Background: a rear brush roller runs across a pool robot between two track wheels. The right wheel drives the roller. The left one must turn freely on the same shaft, as the two tracks are not timed to each other.

Distances from the robot's middle:
- The roller's core and end caps have a hexagon bore, 8.2 mm across flats, and lie within ±149.5 mm.
- Both wheels have a hexagon socket, 8.08 mm across flats at its tightest, from 149.5 to 163 mm. A 3 mm web with a 4.5 mm hole closes it.
- The right wheel is drawn up tight by an M4 screw. The left is kept on by a shoulder screw: M3 thread, shoulder 4 x 3.2 mm.

With the roller jammed, the right wheel can bring 5.3 N m. The shaft stands in chlorinated water all season. Yearly need: 60,000.

Every hub has a hexagon bore, so drawn hexagon bar, 8 mm across flats, drives the roller with no keys or milling. The jam gives 5,300/(0.188 x 8³) = 55 MPa in shear, a little more at the tapped end, which 316 stainless bears. It also needs no coating in pool water.

The bar is cut to 326 mm, so that its ends meet the webs of both wheels. The right end stays hexagonal and is tapped M4. The left end is turned to 7.8 mm over 13.5 mm, the depth of the socket. Inside the 8.08 mm hexagon it touches no corner, so the same wheel that locks on the right idles here.

That end is tapped M3. The screw's 3.2 mm shoulder seats on the shaft and leaves the 3 mm web 0.2 mm of freedom. Both threads are 12 mm deep, in 15 mm holes.

CAD program (build123d, mm):

```python
"""Roller shaft. Only the right rear wheel is keyed on, so that the two tracks need no timing."""

import math
from build123d import *

HEX = 8
SOCKET_DEEP = 13.5
SHOULDER_SCREW = (3, 4, 3.2, 4.5)
CAP_T = 2.5
SCRUBBER_L = 263
ROLLER_L = 294


def sin(a):
    return math.sin(math.radians(a))


def cos(a):
    return math.cos(math.radians(a))


def tan(a):
    return math.tan(math.radians(a))


def outline(*runs):
    """A closed face in XY. A tuple is a corner, a list is a smooth curve through its points."""
    edges, ends = [], []
    for run in runs:
        points = [Vector(*p) for p in (run if isinstance(run, list) else [run])]
        if ends and (ends[-1] - points[0]).length > 1e-6:
            edges.append(Edge.make_line(ends[-1], points[0]))
        if len(points) > 1:
            edges.append(Edge.make_three_point_arc(*points) if len(points) == 3 else Edge.make_spline(points))
        ends += [points[0], points[-1]]
    if (ends[-1] - ends[0]).length > 1e-6:
        edges.append(Edge.make_line(ends[-1], ends[0]))
    face = Face(Wire(edges))
    return face if face.normal_at().Z > 0 else -face


def through(face, axis, start=-400, end=400):
    """The face, drawn in the two other coordinates, extruded along an axis."""
    plane, way = {"x": (Plane.YZ.offset(start), (1, 0, 0)), "y": (Plane.XZ.offset(-start), (0, 1, 0)), "z": (Plane.XY.offset(start), (0, 0, 1))}[axis]
    return Solid.extrude(plane * face, Vector(way) * (end - start))


def rounded(points, r=0.0, grow=0.0):
    """A polygon as a face, its corners rounded by r and its sides moved outward by grow."""
    points = [Vector(*p) for p in points]
    if sum(a.cross(b).Z for a, b in zip(points, points[1:] + points[:1])) < 0:
        points.reverse()
    runs = []
    for before, at, after in zip(points[-1:] + points[:-1], points, points[1:] + points[:1]):
        a, b = (at - before).normalized(), (after - at).normalized()
        turn = math.atan2(a.cross(b).Z, a.dot(b))
        out = Vector(a.Y + b.Y, -a.X - b.X).normalized()
        corner, radius = at + out * (grow / math.cos(turn / 2)), r + grow * math.copysign(1, turn)
        leg, rise = radius * math.tan(abs(turn) / 2), math.copysign(radius * (1 / math.cos(turn / 2) - 1), turn)
        runs.append([tuple(corner - a * leg), tuple(corner - out * rise), tuple(corner + b * leg)] if r else tuple(corner))
    return outline(*runs)


def spun(*points):
    """A profile of (radius, z) turned about the z axis."""
    return Solid.revolve(Plane.XZ * outline(*points), 360, Axis.Z)


def polygon(sides, across_flats):
    r = across_flats / 2 / cos(180 / sides)
    return [(r * cos(360 * k / sides), r * sin(360 * k / sides)) for k in range(sides)]


SCRUBBER_SHAFT_X, ROLLER_SHAFT_X = (length / 2 + CAP_T + SOCKET_DEEP for length in (SCRUBBER_L, ROLLER_L))
SHAFT_THREAD, SHAFT_DRILL, TAP_DRILL = 12, 15, {4: 3.3, 3: 2.5}
IDLE_END = (HEX - 0.2, SOCKET_DEEP)  # the round end on which the left rear wheel idles


def shaft_hole(half, thread):
    r, core = thread / 2, TAP_DRILL[thread] / 2
    return spun((0, half + 1), (r, half + 1), (r, half - SHAFT_THREAD), (core, half - SHAFT_THREAD), (core, half - SHAFT_DRILL), (0, half - SHAFT_DRILL - core * tan(20)))


half = ROLLER_SHAFT_X
idle = True

r, length = IDLE_END[0] / 2, IDLE_END[1]
end = [(4.7, half - length), (r, half - length), (r, half - 0.5), (r - 0.5, half)] if idle else [(4.7, half - 1), (3.7, half)]
with BuildPart() as shaft:
    add(through(rounded(polygon(6, HEX)), "z", -half, half))
    add(spun((0, -half), (3.7, -half), (4.7, 1 - half), *end, (0, half)), mode=Mode.INTERSECT)
    add([shaft_hole(half, SHOULDER_SCREW[0] if idle else 4), shaft_hole(half, 4).mirror(Plane.XY)], mode=Mode.SUBTRACT)

result = shaft.part
```
